A blue trim ring surrounds each hip joint on the outside of a toy dinosaur's white legs. It carries no working load, but a child will pick at it, and it must hold against a 70 N pull.

Take the centre of its seat as the origin. The seat is a flat round pad, 40.4 mm across. A white hub, 24.0 mm across and 2.5 mm high, stands in the middle and should show through. Three holes, 2.55 mm across, lie on a 16.2 mm radius at 90°, 210° and 330°. They go right through the seat's wall, which is 2 mm thick, and their first 0.3 mm is a lead-in. The ring shouldn't offer a fingernail an edge. There are two on each toy, so 120,000 a year, the same piece left and right.

Moulding the ring in blue ABS costs less than masking and spraying a leg, and the colour can't wear off. ABS also cements well to an ABS leg.

The ring is 40 mm outside, so it sits 0.2 mm inside the pad's edge. The 24.8 mm bore clears the hub by 0.4 mm all round. From a low outer rim of 1.1 mm the face slopes up to 2.8 mm near the bore, which gives a fingernail little to catch and stands 0.3 mm above the hub.

Three 2.4 mm pegs, 2.6 mm long with lead-ins, go into the holes with cement. Each is glued along the 1.7 mm of straight hole, and its tip stands out behind the wall. Their glued sides add up to about 38 mm², so 70 N means 1.8 MPa. The even spacing of the pegs lets one moulding serve both sides.

The model, in CadQuery:

```python
"""Hip ring."""

import math
import cadquery as cq

HIP_RING = (40, 24.8, 16.2)
RING_HIGH, RING_PEG_D, RING_PEGS = 2.8, 2.4, (90, 210, 330)


def polar(centre, radius, degrees):
    return centre[0] + radius * math.cos(math.radians(degrees)), centre[1] + radius * math.sin(math.radians(degrees))


def turned(at, profile):
    """A round feature about an axis across the robot at (x, z), from a profile of (radius, y)."""
    return (
        cq.Workplane("XY")
        .polyline(profile).close()
        .revolve(360, (0, 0, 0), (0, 1, 0))
        .translate((at[0], 0, at[1]))
    )


def peg(at, d, root, tip):
    """A peg with a lead-in."""
    r = d / 2
    return turned(at, [(0, root), (r, root), (r, tip - math.copysign(0.4, tip - root)), (r - 0.3, tip), (0, tip)])


ring = HIP_RING

outside, bore = ring[0] / 2, ring[1] / 2
part = (
    cq.Workplane("XY")
    .polyline([
        (bore, 0), (outside, 0), (outside - 0.05, 1.1), (bore + 1.6, RING_HIGH), (bore + 0.5, RING_HIGH),
        (bore + 0.05, RING_HIGH - 0.6),
    ])
    .close()
    .revolve(360, (0, 0, 0), (0, 1, 0))
)
for angle in RING_PEGS:
    part = part.union(peg(polar((0, 0), ring[2], angle), RING_PEG_D, 0.5, -2.6))

result = part
```
